The sheet that is stacked to make the stator core of a 14.6 N m servo motor, 84 mm long. Positions are from the motor's axis.
- Inside turns an eight-pole magnet rotor, 73.2 mm over its band, at 1,500 rpm.
- Outside is an aluminium housing, bored 120 H7. It must hold the core against 36.5 N m with both at up to 107 °C. It can be heated to 200 °C for assembly.
- Twelve coils, one to a tooth, are wound in place through the slot mouths by a needle that needs 2.8 mm. Slots are lined with 0.5 mm film.
- A 3 mm pin in the housing, 15.5 mm to one side of the vertical, reaches down to 56 mm above the axis and sets the core's angle.
- 3.36 million sheets a year.

At 1,500 rpm eight poles give 100 Hz, for which 0.5 mm electrical steel is thin enough; 168 sheets fill the 84 mm. At millions a year a progressive die is the only sensible process. The strip comes with bonding varnish, which bakes the stack together without welds.

The outside is 120.2 mm, +0.08/-0.03. That is 0.135 to 0.28 mm tight in the bore. The housing loses 0.12 mm of grip at 107 °C, so the smallest sheet still holds. At 200 °C it opens by 0.5 mm for assembly.

The bore of 74 mm leaves 0.4 mm round the rotor. Teeth are 10 mm wide; behind the slots the yoke is at least 5.4 mm, since it carries half a tooth's flux. Slot mouths of 3 mm pass the needle. The pin's notch, 3.4 mm wide, sits behind a tooth, where it takes least from the yoke.

The part in FreeCAD (millimetres):

```python
"""Stator lamination."""

import math
import FreeCAD as App
import Part
from FreeCAD import Vector

FLANGE = 130
LOCK_AT, LOCK_D, LOCK_L = (-15.5, 100), 3, 10  # spring pin in the top of the housing; the stator's notch slides along it into the heated housing
LOCK_PROUD, LOCK_PLAY = 1, 0.4  # of the pin above the housing, and in the notch
LAM_T = 0.5
STATOR_D, STATOR_BORE, SLOTS = 120.2, 74, 12  # shrunk into the housing at 200 C
TOOTH_W, SHOE_R, YOKE_R, SLOT_MOUTH, SLOT_R = 10, 38.5, 54.5, 3, 0.8


def polar(r, angle):
    return (r * math.cos(math.radians(angle)), r * math.sin(math.radians(angle)))


LOCK_FLOOR = FLANGE / 2 + LOCK_PROUD - LOCK_L - 0.2


def in_slot(u, v):
    """A place u along a tooth and v across it, seen from the next slot, which lies along x."""
    c, s = polar(1, 180 / SLOTS)
    return (u * c + v * s, u * s - v * c)


def beside_lane(u, width):
    """How far from a tooth's middle, at u along it, a lane down the middle of the slot begins."""
    c, s = polar(1, 180 / SLOTS)
    return (u * s - width / 2) / c


def both_sides(side):
    return side + [(x, -y) for x, y in side[::-1]]


SHOE_TIP = beside_lane(SHOE_R, SLOT_MOUTH)


def slot_outline():
    """Corners of a slot that lies along x: mouth, shoe tip, and the tooth's flank from the shoe to the slot's flat floor."""
    return both_sides([(STATOR_BORE / 2 - 2, SLOT_MOUTH / 2), in_slot(SHOE_R, SHOE_TIP), in_slot(SHOE_R, TOOTH_W / 2), in_slot(YOKE_R, TOOTH_W / 2)])


def upright_edges(shape):
    return [e for e in shape.Edges if e.BoundBox.ZLength > LAM_T / 2]


points = [Vector(x, y, 0) for x, y in slot_outline()]
slot = Part.Face(Part.makePolygon(points + points[:1])).extrude(Vector(0, 0, LAM_T))
slot = slot.makeFillet(SLOT_R, [e for e in upright_edges(slot) if abs(e.CenterOfMass.y) > SLOT_MOUTH])
slots = [slot.rotated(Vector(0, 0, 0), Vector(0, 0, 1), i * 360 / SLOTS) for i in range(SLOTS)]

# notch for the pin, over a tooth
notch_w = LOCK_D + LOCK_PLAY
notch = Part.makeBox(notch_w, LOCK_L, LAM_T, Vector(LOCK_AT[0] - notch_w / 2, LOCK_FLOOR, 0))
notch = notch.makeFillet(0.3, upright_edges(notch))

lamination = Part.makeCylinder(STATOR_D / 2, LAM_T)
lamination = lamination.cut(Part.makeCylinder(STATOR_BORE / 2, LAM_T))
lamination = lamination.cut(slots + [notch]).removeSplitter()

result = lamination
Part.show(result)
```
